Vehicle cables enter our swivelling drive module on its vertical axis. One piece, fixed to the vehicle side, must hold three M12 sensor sockets and a cable grommet there.

Datum: the swivel axis, and the downward-facing floor of two pockets in the mounting collar.

- Pockets: 34 mm wide, ending 101 mm either side of the axis, M4 threads at 93.
- Sockets: 16.2 mm holes, nuts 19 across flats.
- Grommet: on the axis, 30 mm hole in 2 mm sheet, lips Ø37.
- Below, a clamp ring turns ±120°. Its top is 4 mm down, outside Ø164, bore Ø100.
- Twelve of the ring's Ø22.4 screw heads on a Ø132 circle, the nearest 25° off the pockets' line, are driven past this part.
- P-clip for the sensor leads: M5, 31 mm down, on an upright face 39 mm in front of the axis and facing it.

Only hand loads from plugging. 100 a year.

The grommet wants 2 mm sheet, so the whole piece is 2 mm DC01, laser cut, bent and zinc plated. Every hole comes with the blank, and no press tool is needed.

It is a hat section, 196 mm long. The feet lie in the pockets and leave 2 mm above the turning ring. They are 30 mm wide, because the nearest screw heads begin 66 × sin 25° − 11.2 = 16.7 mm from the centre line.

Between the feet the floor drops 18 mm into the ring's bore. The well is 88 mm over its walls, so its corners reach a radius of 46.5 mm inside the 50 mm bore.

The sockets stand behind the grommet at radius 31, at 40°, 90° and 140°. There the floor bulges to a radius of 42.7 mm and leaves 3.6 mm outside the holes. In front it narrows to a tongue 20 mm wide, bent down 26 mm, with the clip's hole 11 mm below the floor.

CAD program (build123d, mm):

```python
"""Socket bridge. A hat section with a wider floor; z = 0 is the floor's underside. The vehicle's motor cables go down through its middle."""

import math
from build123d import *

def polar(radius, angle):
    return radius * math.cos(math.radians(angle)), radius * math.sin(math.radians(angle))


CLEARANCE = {2.5: 2.7, 3: 3.4, 4: 4.5, 5: 5.5, 6: 6.6, 8: 9, 10: 11, 12: 13.5}
GROMMET_HOLE = 30
BRIDGE_T, BRIDGE_W, BRIDGE_L, BRIDGE_WELL, BRIDGE_DROP, BRIDGE_BEND_R, BRIDGE_SCREW_X = 2, 30, 196, 84, 18, 2, 93
TONGUE_Y, TONGUE_W, TONGUE_L, TONGUE_SCREW = -39, 20, 26, 11  # it hangs from the bridge and carries the sensor leads' fixed clip
SOCKET_R, SOCKET_ANGLES, SOCKET_HOLE_D = 31, (140, 90, 40), 16.2  # M12 sockets with an M16 thread, round the motor cables' grommet
SOCKETS_AT = [polar(SOCKET_R, angle) for angle in SOCKET_ANGLES]


def chamfered(points):
    """Corner points (a, b) or (a, b, chamfer) of a closed outline, with the chamfers cut."""
    out = []
    for before, here, after in zip([points[-1], *points], points, [*points[1:], points[0]]):
        for other in (before, after) if len(here) > 2 else (None,):
            step = here[2] / math.dist(here[:2], other[:2]) if other else 0
            out.append(tuple(h + (o - h) * step for h, o in zip(here[:2], other or here)))
    return out


def section(*points):
    """Half section of a turned piece from corners (diameter, z) or (diameter, z, chamfer)."""
    with BuildSketch(Plane.XZ) as half:
        with BuildLine():
            Polyline(*chamfered([(p[0] / 2, *p[1:]) for p in points]), close=True)
        make_face()
    return half.sketch


def cutter(*points):
    """What a tool takes out of a hole whose mouth is at z = 0, from corners (diameter, depth) going down."""
    with BuildPart() as hole:
        revolve(section((0, 0), *[(d, -depth) for d, depth in points], *([(0, -points[-1][1])] if points[-1][0] else [])), Axis.Z)
    return hole.part


def plain(d, depth):
    return cutter((d, 0), (d, depth))


FACING = {"+Z": (0, 0, 0), "-Z": (180, 0, 0), "+X": (0, 90, 0), "-X": (0, -90, 0), "+Y": (-90, 0, 0), "-Y": (90, 0, 0)}


def on(points, z=None, face="+Z"):
    """Places on a face that looks that way: points (x, y) at the height z, or points (x, y, z)."""
    return [Location((*p, z) if len(p) == 2 else p, FACING[face]) for p in points]


def holes(tool, points, z=None, face="+Z"):
    with Locations(*on(points, z, face)):
        add(tool, mode=Mode.SUBTRACT)


MIDDLE = [(0, 0)]
BRIDGE_SCREWS = [(-BRIDGE_SCREW_X, 0), (BRIDGE_SCREW_X, 0)]


def bridge_floor():
    """Round behind, where the sockets stand; in front it narrows to the tongue."""
    x, y, root = BRIDGE_WELL / 2 - BRIDGE_BEND_R, BRIDGE_W / 2, TONGUE_Y + BRIDGE_BEND_R
    with BuildSketch() as floor:
        with BuildLine():
            Polyline((-x, y), (-x, -y), (-TONGUE_W / 2, root), (TONGUE_W / 2, root), (x, -y), (x, y))
            ThreePointArc((x, y), (0, math.hypot(x, y)), (-x, y))
        make_face()
    return floor.sketch


TONGUE_HOLE = (0, TONGUE_Y, -TONGUE_SCREW)

t, well, end = BRIDGE_T, BRIDGE_WELL / 2, BRIDGE_L / 2
half = [(well + t, 0), (well + t, BRIDGE_DROP), (end, BRIDGE_DROP), (end, BRIDGE_DROP + t), (well, BRIDGE_DROP + t), (well, t)]
with BuildPart() as bridge:
    with BuildSketch(Plane.XZ) as hat:
        Polygon(*half, *[(-x, z) for x, z in reversed(half)], align=None)
        for bends, radius in (((half[0], half[4]), BRIDGE_BEND_R + t), ((half[1], half[5]), BRIDGE_BEND_R)):
            fillet([v for v in hat.vertices() if any(math.dist((abs(v.X), v.Y), p) < 0.01 for p in bends)], radius)
    extrude(amount=BRIDGE_W / 2, both=True)
    extrude(bridge_floor(), t, dir=(0, 0, 1))
    with BuildSketch(Plane.YZ) as tongue:
        Polygon((0, 0), (0, t), (TONGUE_Y - t, t), (TONGUE_Y - t, -TONGUE_L), (TONGUE_Y, -TONGUE_L), (TONGUE_Y, 0), align=None)
        for corner, radius in (((TONGUE_Y - t, t), BRIDGE_BEND_R + t), ((TONGUE_Y, 0), BRIDGE_BEND_R)):
            fillet([v for v in tongue.vertices() if math.dist((v.X, v.Y), corner) < 0.01], radius)
    extrude(amount=TONGUE_W / 2, both=True)
    holes(plain(GROMMET_HOLE, t), MIDDLE, t)
    holes(plain(SOCKET_HOLE_D, t), SOCKETS_AT, t)
    holes(plain(CLEARANCE[4], t), BRIDGE_SCREWS, BRIDGE_DROP + t)
    holes(plain(CLEARANCE[5], t), [TONGUE_HOLE], face="+Y")

result = bridge.part
```
